This plate is the floor of a folding quadcopter's body. It joins four arms, two legs, the battery's standoffs and the payload rails. Positions are from its centre, x toward the tail, in mm.

- Arm roots: blocks 30 wide and 20 long, centred 89 out on each diagonal. Each has M3 threads at 12 along by 22 across the arm and pulls outward with up to 150 N.
- Standoffs: M3 at (±52, ±52), carrying 54 N together.
- Leg flanges: M3 on a 27 square centred at (0, ±61.5).
- Rail hangers: 2.5 mm screws at (±49, ±23) and (±49, ±37).
- Power board: M3 at 55 x 39, centred.
- Cable ties hold a 25 wide module at (32, 52) and an 11 wide pair of leads at (32, 73).
- A folded arm's collar comes to 100 from the centre on each diagonal.
- Dry outdoor use; 500 a year.

The largest loads here lie in the plane of the plate, so a thin flat sheet does the work. I take 2 mm phenolic laminate and rout outline and holes in one clamping.

An arm's 150 N spreads over four M3 screws: 150 / (4 x 3 x 2) = 6.25 MPa of bearing pressure.

The outline is 160 mm square. A full corner would reach 113 mm on the diagonal and strike the folded collar. Cutting 20 mm off each corner ends the plate at 99 mm, 1 mm clear, and still covers the whole root block. The outermost root holes keep 2.4 mm of material to that edge.

M3 screws get 3.2 mm holes, as do the cable ties, whose holes lie at the edges of what they hold. Hanger screws get 2.7 mm. Each root has a 7 x 10 mm window under its middle. A 16 mm hole lies over each leg, and there are four slots and two larger ports.

The model, in CadQuery:

```python
"""Bottom plate."""

from math import cos, radians, sin
import cadquery as cq

M3_CLEAR = 3.2
M25_CLEAR = 2.7
PLATE_T = 2
CENTRE, CENTRE_CORNER = 160, 20
POST_AT = 52
ROOT_WINDOW = (7, 10)
BOTTOM_SLOT, BOTTOM_SLOT_AT = (15, 8), (68, 16)
BOTTOM_PORT = [(42, 10), (42, -10), (64, -5), (64, 5)]
ARM_ANGLES = [135, 315, 225, 45]  # one arm on each diagonal
ROOT_AT, ROOT_BLOCK = 79, 20
ROOT_SCREWS = (12, 22)  # pitch along and across the arm
LEG_D = 16
LEG_Y = 61.5
LEG_SCREWS = 27
RAIL_PITCH = 60
HANGER_X = 49
HANGER_SCREWS = 14
TAPE_T = 1
PDB_SCREWS = (55, 39)
SENSOR = (25, 25, 10)
SENSOR_PLACE = (32, 52)
MAIN_SLEEVE_D = 5.5
TIE_T = 1
LEAD_TIE_Y = 73


def quad(*points):
    """Each point with its mirror images about both axes."""
    return sorted({(sx * x + 0.0, sy * y + 0.0) for x, y in points for sx in (1, -1) for sy in (1, -1)})


def grid(pitch):
    return quad((pitch[0] / 2, pitch[1] / 2))


def on_arm(angle, along, across):
    return along * cos(radians(angle)) - across * sin(radians(angle)), along * sin(radians(angle)) + across * cos(radians(angle))


ROOT_MID = ROOT_AT + ROOT_BLOCK / 2
ROOT_HOLES = [on_arm(a, ROOT_MID + u, v) for a in ARM_ANGLES for u, v in grid(ROOT_SCREWS)]
POSTS = quad((POST_AT, POST_AT))
LEG_HOLES = quad((LEG_SCREWS / 2, LEG_Y - LEG_SCREWS / 2), (LEG_SCREWS / 2, LEG_Y + LEG_SCREWS / 2))
HANGER_YS = ((RAIL_PITCH - HANGER_SCREWS) / 2, (RAIL_PITCH + HANGER_SCREWS) / 2)
BODY_HANGER_HOLES = quad(*[(HANGER_X, y) for y in HANGER_YS])
MODULE_TIE, LEAD_TIE = (SENSOR[0], TAPE_T + SENSOR[2]), (2 * MAIN_SLEEVE_D, MAIN_SLEEVE_D)  # what each cable tie holds down
TIE_HOLES = [(SENSOR_PLACE[0] + s * (held[0] + TIE_T) / 2, y) for held, y in ((MODULE_TIE, SENSOR_PLACE[1]), (LEAD_TIE, LEAD_TIE_Y)) for s in (1, -1)]


def centre_blank():
    """The outline, the roots' holes and windows, and the standoffs' holes."""
    blank = (
        cq.Workplane("XY")
        .box(CENTRE, CENTRE, PLATE_T, centered=(True, True, False))
        .edges("|Z").chamfer(CENTRE_CORNER)
        .edges("|Z").fillet(3)
        .faces(">Z").workplane()
        .pushPoints(ROOT_HOLES + POSTS).hole(M3_CLEAR)
    )
    window = (
        cq.Workplane("XY")
        .box(*ROOT_WINDOW, PLATE_T, centered=(True, True, False))
        .edges("|Z").fillet(1.2)
        .translate((ROOT_MID, 0, 0))
    )
    for angle in ARM_ANGLES:
        blank = blank.cut(window.rotate((0, 0, 0), (0, 0, 1), angle))
    return blank


port = cq.Workplane("XY").polyline(BOTTOM_PORT).close().extrude(PLATE_T).edges("|Z").fillet(4)

plate = (
    centre_blank()
    .faces(">Z").workplane(origin=(0, 0, PLATE_T))
    .pushPoints(LEG_HOLES + grid(PDB_SCREWS) + TIE_HOLES).hole(M3_CLEAR)
    .pushPoints(BODY_HANGER_HOLES).hole(M25_CLEAR)
    .pushPoints(quad((0, LEG_Y))).hole(LEG_D)
    .pushPoints(quad(BOTTOM_SLOT_AT)).slot2D(*BOTTOM_SLOT, angle=90).cutBlind(-PLATE_T)
    .cut(port)
    .cut(port.rotate((0, 0, 0), (0, 0, 1), 180))
)

result = plate
```
